The thumb of a prosthetic hand needs a pivot, and only one side plate is there to carry it.

- Datum: the plate's inner face. The plate is 3.04 mm thick with a 5 mm hole. An M3×8 truss head screw comes through from outside; its 6.9 mm head spans the hole.
- The thumb's bronze bush has a 6 mm bore and is 4.24 mm long, with its 10 mm flange on the side away from the plate.
- The thumb must clear the plate by at least 1.2 mm, may have 0.3 mm of end play in all, and must not come off.
- It swings 29°, greased.
- Pivot load is about 100 N, with a bending moment of 0.5 N m at the plate's face.
- The pivot is mounted with the thumb already on it, so it must be held from its free end while the screw is tightened.
- Sweat; 600 a year.

This is a short cantilever, so what matters is a wide foot on the plate. A 10 mm collar gives it that, and its 1.2 mm thickness keeps the thumb clear. A 4.97 mm spigot, 2.8 mm long, centres the stud and ends inside the plate, so the screw pulls the collar tight.

At the spigot, with its 3 mm threaded bore, 0.5 N m gives about 50 MPa even without help from the collar. Stainless steel 303 bears that, resists sweat and turns easily.

The journal is 5.94 mm. A standard E-clip in a 5 mm groove keeps the thumb on. The groove is 0.75 mm wide. The clip is 0.7 mm thick and can shift by 0.05 mm, so a groove starting 5.74 mm from the plate, with 0.15 mm for each end of the bush, would give 0.35 mm of end play, 0.05 mm too much. The groove therefore starts at 5.6 mm, which leaves 5.6 + 0.05 - 1.2 - 4.24 = 0.21 mm. Beyond it, 1.6 mm of stud, 1.3 mm of it at full diameter, backs the clip.

A milled slot across the free end, 1.2 mm wide and 0.8 mm deep, takes a screwdriver while the M3 screw is tightened.

The model, in build123d:

```python
"""Thumb stud. The thumb's pivot, screwed to the near plate alone; the slot holds it while it is tightened"""

from build123d import *

PLATE = 3.04  # aluminium sheet: near plate and digits
EDGE = 0.3  # edge break and lead-in
RUN = 0.06  # a running fit's clearance, off the shaft
END_PLAY = 0.15
M3 = 3
NEAR_Y = -17.5
SEAT_D = 5
SEAT_L = 2.8
PIVOT_COLLAR_D, PIVOT_COLLAR_L = 10, 1.2  # the stud stands on a collar
PIVOT_D = 6
PIVOT_BUSH = (PIVOT_D, 8, PLATE, 10, 1.2)
DIGIT_Y = NEAR_Y + END_PLAY + PIVOT_BUSH[4] + PLATE  # far face of the thumb
STUD_GROOVE = (5, 0.75)
GROOVE_INSET = 0.14  # the groove starts so much nearer the plate, because the clip can shift in it
STUD_END = 1.6
STUD_SLOT = (1.2, 0.8)


def turned(*corners):
    """A piece revolved about z from its half section: (radius, z), or (radius, z, chamfer)."""
    with BuildPart() as piece:
        with BuildSketch(Plane.XZ) as section:
            with BuildLine():
                Polyline([c[:2] for c in corners], close=True)
            make_face()
            for r, z, size in (c for c in corners if len(c) == 3):
                chamfer(section.vertices().sort_by_distance((r, z, 0))[0], size)
        revolve(axis=Axis.Z)
    return piece.part


SEAT_R = (SEAT_D - RUN / 2) / 2
PIVOT_R = (PIVOT_D - RUN) / 2
STUD_L = DIGIT_Y + PIVOT_BUSH[4] + END_PLAY - GROOVE_INSET - NEAR_Y  # up to the clip
STUD_TOP = STUD_L + STUD_GROOVE[1] + STUD_END
PIVOT_FOOT = [(SEAT_R, -SEAT_L, EDGE), (SEAT_R, 0), (PIVOT_COLLAR_D / 2, 0, 0.2), (PIVOT_COLLAR_D / 2, PIVOT_COLLAR_L, 0.2), (PIVOT_R, PIVOT_COLLAR_L)]
STUD_SECTION = [(M3 / 2, -SEAT_L), *PIVOT_FOOT, (PIVOT_R, STUD_L), (STUD_GROOVE[0] / 2, STUD_L), (STUD_GROOVE[0] / 2, STUD_TOP - STUD_END),
                (PIVOT_R, STUD_TOP - STUD_END), (PIVOT_R, STUD_TOP, EDGE), (M3 / 2, STUD_TOP)]

with BuildPart() as stud:
    add(turned(*STUD_SECTION))
    with Locations((0, 0, STUD_TOP)):
        Box(2 * PIVOT_D, STUD_SLOT[0], 2 * STUD_SLOT[1], mode=Mode.SUBTRACT)

result = stud.part
```
